This upright plate carries the overhanging side of a 50 t cart's deck, as the web of a short cantilever. Taking x outward from the main girder's outer face, it joins the girder at x = 0, a side web at x = 838.5, the deck above, and a lower flange whose top is 180 under the deck. A deck rib 12 thick and 150 deep butts against each of its faces at x = 426. Fillet welds run along the deck at both ends. The deck reaches x = 976 and brings 13.8 kN/m, so 13.4 kN arrives at the girder. Yearly need: 400, for indoor use under paint.

All four edges are set by what the plate joins, so thickness and openings are what remain. At the girder, 13.4 kN on the 15 x 160 that the corner cut leaves is only 6 MPa of shear. The 15 mm of S355 gives a stout edge for fillets on both sides rather than strength.

Laser cutting suits a flat plate with a hole, and needs no tooling. The two upper corners are cut off by 20 so that the plate passes over the welds along the deck.

A slot of 260 x 70 at mid height takes out 2 kg. It is centred at x = 629, in the outer half where less load remains, and starts 67 beyond the rib's face. At its inner end the load still to come is 6.6 kN, on 110 of remaining depth: 4 MPa.

The model, in CadQuery:

```python
"""Outrigger web. Here x runs outward from the middle of its length, which is 419.25 from the girder's face, and y runs up from the underside of the deck."""

import cadquery as cq

DECK_TOP = 650
DECK_T = 12
UNDER = DECK_TOP - DECK_T
HATCH_TOP = 438
RAIL_X = 1650  # rails of 43 kg/m, head 70 wide
WHEEL_X = RAIL_X - 15
BOX_IN = 74
BOX_W = 110
BOX_MID = BOX_IN + BOX_W / 2
WEB_T = 15
FLANGE_PLATE = 20
WEB_LOW = HATCH_TOP + FLANGE_PLATE
WEB_H = UNDER - WEB_LOW
SIDE_X = 2620
GIRDER_T = 20
GIRDER_OUT = WHEEL_X + BOX_MID + GIRDER_T / 2
SNIPE = 20
LIGHTENING = (260, 70)


def sniped(length, height):
    """A web that hangs from the deck, with its top corners cut to clear the fillets that it crosses."""
    return (
        cq.Workplane("XY")
        .polyline(
            [
                (-length / 2, -height),
                (length / 2, -height),
                (length / 2, -SNIPE),
                (length / 2 - SNIPE, 0),
                (-length / 2 + SNIPE, 0),
                (-length / 2, -SNIPE),
            ]
        )
        .close()
    )


OUTRIGGER_L = SIDE_X - WEB_T / 2 - GIRDER_OUT

web = (
    sniped(OUTRIGGER_L, WEB_H)
    .moveTo(OUTRIGGER_L / 4, -WEB_H / 2)
    .slot2D(*LIGHTENING)
    .extrude(WEB_T / 2, both=True)
)

result = web
```
